Water leaves a welded steel tank through two of these outlets, one as overflow and one as drain. Each sits in a 60.3 mm hole in a 5 mm wall and must not stand proud inside, where a liner hangs. Measured from the wall's inner face, the tank's ribs and rim reach out to 65. The overflow takes a hose of 60 bore with a clamp, which has to be reached beyond the rim. The drain takes a DN50 ball valve with weld ends. Pressure is only the 0.6 m head of water, with garnet in it. Yearly need: 24.

A DN50 weld end and a 60.3 hole both point to standard pipe, so I saw the socket from 60.3 pipe in S235. It welds to wall and valve without any machining. But such pipe may run 1% over size, up to 60.9, and then it does not enter the wall's 60.3 hole. So I ask the wall's designer to cut both holes to 61.5, which leaves the largest pipe 0.6 of play; the weld closes the gap.

The wall is 4 mm. Half a metre of water would be content with far less, but garnet scours and the paint inside will not last. The 52.3 bore that remains is wide enough to pass grit.

Length is set by the rim. At 100 mm, with one end flush with the inside of the tank, the socket stands 35 beyond the rim's 65, which is room for a hose clamp and a screwdriver, or for welding the valve. One length serves both outlets. The sawn ends are tumbled, so the hose slides on without being cut.

CAD program (CadQuery, mm):

```python
"""Tank socket."""

import cadquery as cq

SOCKET = 60.3
SOCKET_LONG = 100

result = (
    cq.Workplane("XY")
    .circle(SOCKET / 2)
    .circle((SOCKET - 8) / 2)
    .extrude(SOCKET_LONG)
)
```
